A wheel motor's fixed axle is held in a shallow groove in the underside of a suspension carrier. This part closes the seat from below. 600 are needed a year.

Datum: the carrier's underside, at the middle of the seat.
- The axle is 15 mm in diameter with two level flats 13 mm apart. Its upper flat rests in the carrier's groove, 10.4 mm wide and 1 mm deep, so the axle stands 12 mm below the datum face and lies in the seat over 34 mm of its length.
- The carrier has four M5 threads at ±9 mm along the axle and ±16 mm across it.
- The motor's peak torque of 12 N m must not turn the axle.
- The part rises and falls with the wheel through an opening 52 mm wide across the axle. The wheel begins 21.5 mm outboard of the middle.
- Indoor use; the joint is opened only to change a motor.

The axle must be gripped on its flats, so the groove is 11.5 mm deep where the axle stands out 12. The 0.5 mm gap that remains proves that the screws press on the axle and not on the carrier. The groove is 15.2 mm wide, which lets the round sides in.

Four M5 screws at 2.5 N m give about 10 kN. The flats are 7.5 mm wide, so rocking starts at 10,000 × 0.0075 / 3 = 25 N m, twice the peak.

That force bends the 8.5 mm left under the groove: 5,000 N × 14.1 mm / (34 × 8.5² / 6) = 172 MPa. 6061-T6 yields at about 276. The block is 34 × 48 × 20 mm, which leaves 2 mm each side in the opening. Groove, outline and holes are milled in one set-up, so they stay true to each other.

The model, in CadQuery:

```python
"""Axle cap, groove upward and along x. z = 0 is its underside, 20.5 mm below the datum once it is tight."""

import cadquery as cq

AXLE_D = 15
AXLE_FLATS = 13
CARRIER_GROOVE = (10.4, 1)
CAP = (34, 48, 20)
CAP_GAP = 0.5  # left when the cap is tight on the axle's flats, at 2.5 N m a screw
CAP_GROOVE = (AXLE_D + 0.2, AXLE_FLATS - CARRIER_GROOVE[1] - CAP_GAP)
CLEAR = {3: 3.4, 4: 4.5, 5: 5.5, 6: 6.6}  # ISO 273 medium


def corners(x, y, x0=0, y0=0):
    return [(x0 + x, y0 + y), (x0 - x, y0 + y), (x0 - x, y0 - y), (x0 + x, y0 - y)]


CAP_SCREWS = corners(9, 16)

cap = (
    cq.Workplane("XY")
    .box(*CAP, centered=(True, True, False))
    .edges("|Z")
    .fillet(4)
    .faces(">Z")
    .workplane(origin=(0, 0, CAP[2]))
    .pushPoints(CAP_SCREWS)
    .hole(CLEAR[5])
    .faces(">Z")
    .workplane(origin=(0, 0, CAP[2]))
    .rect(2 * CAP[0], CAP_GROOVE[0])
    .cutBlind(-CAP_GROOVE[1])
)

result = cap
```
